An 18 kg taped toroidal transformer, 222 outside, 74 in the bore and 123 high, hangs with its axis horizontal on the earthed back panel of a wall cabinet, and needs an insulating seat, 3,000 a year, within a 250 mm square. From the panel's face and the toroid's axis, the panel offers four M6 nuts on a 204 square, and the toroid may stand up to 10 mm off, bedded in resin that is poured while the seat lies flat. A dish on the toroid's far face is drawn down with 1 kN by an M8 bolt on the axis; the bolt's tip ends 53 above the panel, its 9 high nut pulls on a round plate 59 across and 3 thick, and neither may touch the panel, or the bolt could close a shorted turn.

The seat must hold resin, take the bolt's pull and insulate, which one glass-filled PA6 moulding in flame-retardant grade can do. It is a tray with a hollow hub.

The hub, 69 across, leaves 2.5 mm round it in the toroid's bore. It is 72 high with a 2.5 cap, so plate and nut hang inside it, with the bolt's tip 53 mm clear of the panel. The plate reaches within about 1.2 mm of the hub's wall, which therefore takes the 1 kN nearly straight: 1,000/500 mm² = 2 MPa.

The floor is 4 thick. A ring at radius 76 lifts the toroid 3 mm, so that resin runs beneath it, and parts the two pours. The rim is 22 high and keeps the resin in.

Four ribbed ears reach out to the bolts. Their 10.2 holes take steel sleeves, so the bolts do not squeeze plastic. The weight is 177/4 = 44 N a bolt.

The part in CadQuery (millimetres):

```python
"""Transformer seat."""

import cadquery as cq
from math import hypot, radians, sin, tan

SEAT_T, SEAT_R, SEAT_RIM, SEAT_WALL, SEAT_BED = 4, 117, 22, 2.5, 3
SEAT_HUB_R, SEAT_HUB_H, SEAT_DAM_R, SEAT_BLEND = 34.5, 72, 76, 1.5
SEAT_BOLTS, SEAT_HOLE, EAR_R, EAR_SPLAY, EAR_RIB, EAR_LIP, EAR_BLEND = 204, 10.2, 13, 30, 2, 2, 0.8
CLEAR = {3: 3.4, 4: 4.5, 5: 5.5, 8: 9}
MOULD_DRAFT = 1


def grid(pitch, count, centre=(0, 0)):
    return [(centre[0] + (i - (count[0] - 1) / 2) * pitch[0], centre[1] + (j - (count[1] - 1) / 2) * pitch[1])
            for i in range(count[0]) for j in range(count[1])]


SEAT_EARS = grid((SEAT_BOLTS, SEAT_BOLTS), (2, 2))


def outline(corners):
    """A face through corners (u, v) or (u, v, radius)."""
    sketch = cq.Sketch().polygon([c[:2] for c in corners + corners[:1]])
    for c in corners:
        if len(c) > 2 and c[2]:
            sketch.reset().vertices(cq.selectors.NearestToPointSelector((c[0], c[1], 0))).fillet(c[2])
    return sketch.reset()


def both_sides(half):
    """A line from left to right, from its right half."""
    return [(-p[0], *p[1:]) for p in half[::-1]] + half


def lean(height, draft=MOULD_DRAFT):
    """How far a drafted wall of this height leans."""
    return height * tan(radians(draft))


def inside_corner(edge):
    """Whether an edge is a sharp hollow: where an ear meets the rim, or round the floor of an ear."""
    c = edge.Center()
    return abs(c.y) > 1 and c.z > 1 and (hypot(c.x, c.y) < SEAT_R + 1 or abs(c.z - SEAT_T) < 1e-3)


def seat_section():
    """Half section of the seat: hub, floor, the ring that the toroid lies on, and rim."""
    hub, rim, bed = lean(SEAT_HUB_H), lean(SEAT_RIM), SEAT_T + SEAT_BED
    ring = both_sides([(SEAT_WALL / 2 - lean(SEAT_BED, 5 * MOULD_DRAFT), bed, 0), (SEAT_WALL / 2, SEAT_T, SEAT_BLEND)])
    return outline([(0, SEAT_HUB_H), (SEAT_HUB_R - hub, SEAT_HUB_H, SEAT_BLEND), (SEAT_HUB_R, SEAT_T, SEAT_BLEND),
                    *[(SEAT_DAM_R + u, v, r) for u, v, r in ring],
                    (SEAT_R - SEAT_WALL - rim, SEAT_T, SEAT_T / 4), (SEAT_R - SEAT_WALL, SEAT_RIM), (SEAT_R - rim, SEAT_RIM), (SEAT_R, 0),
                    (SEAT_HUB_R - SEAT_WALL, 0, SEAT_T / 2), (SEAT_HUB_R - SEAT_WALL - hub, SEAT_HUB_H - SEAT_WALL, EAR_BLEND), (0, SEAT_HUB_H - SEAT_WALL)])


def ear_outline(inset):
    """An ear along +x, from inside the rim out round its bolt."""
    tip, root = hypot(*SEAT_EARS[0]) + (EAR_R - inset) / sin(radians(EAR_SPLAY)), SEAT_R - EAR_R
    return outline([(root, -lean(tip - root, EAR_SPLAY)), (tip, 0, EAR_R - inset), (root, lean(tip - root, EAR_SPLAY))])


def seat_moulding():
    fall, run = SEAT_RIM - SEAT_T - 4 * EAR_LIP, hypot(*SEAT_EARS[0]) + EAR_R - SEAT_R
    pocket = (
        cq.Workplane(cq.Plane((0, 0, SEAT_RIM), (1, 0, 0), (0, 0, -1)))
        .placeSketch(ear_outline(EAR_RIB - lean(SEAT_RIM)))
        .extrude(SEAT_RIM - SEAT_T, taper=MOULD_DRAFT)
    )
    above = (
        cq.Workplane(cq.Plane((SEAT_R + run, 0, SEAT_T + EAR_LIP), (0, 1, 0), (fall, 0, run)))
        .rect(2 * SEAT_R, 2 * SEAT_R)
        .extrude(3 * SEAT_RIM)
    )
    inside = (
        cq.Workplane("XY")
        .circle(SEAT_R - SEAT_WALL / 2)
        .extrude(1.5 * SEAT_RIM, both=True)
        .rotate((0, 0, 0), (0, 0, 1), 180)
    )
    ear = (
        cq.Workplane("XY")
        .placeSketch(ear_outline(0))
        .extrude(SEAT_RIM, taper=MOULD_DRAFT)
        .cut(pocket)
        .cut(above)
        .cut(inside)
    )

    seat = cq.Workplane("XZ").placeSketch(seat_section()).revolve(360, (0, 0, 0), (0, 1, 0))
    for i in range(len(SEAT_EARS)):
        seat = seat.union(ear.rotate((0, 0, 0), (0, 0, 1), 45 + i * 360 / len(SEAT_EARS)))
    seat = seat.edges().filter(inside_corner).fillet(EAR_BLEND)

    bolt_hole = cq.Solid.makeCone(SEAT_HOLE / 2, SEAT_HOLE / 2 + lean(SEAT_T), SEAT_T)
    for x, y in SEAT_EARS:
        seat = seat.cut(cq.Workplane(obj=bolt_hole.translate(cq.Vector(x, y, 0))))
    return seat


seat = seat_moulding().cut(cq.Workplane("XY").circle(CLEAR[8] / 2).extrude(SEAT_HUB_H + 1))

result = seat
```
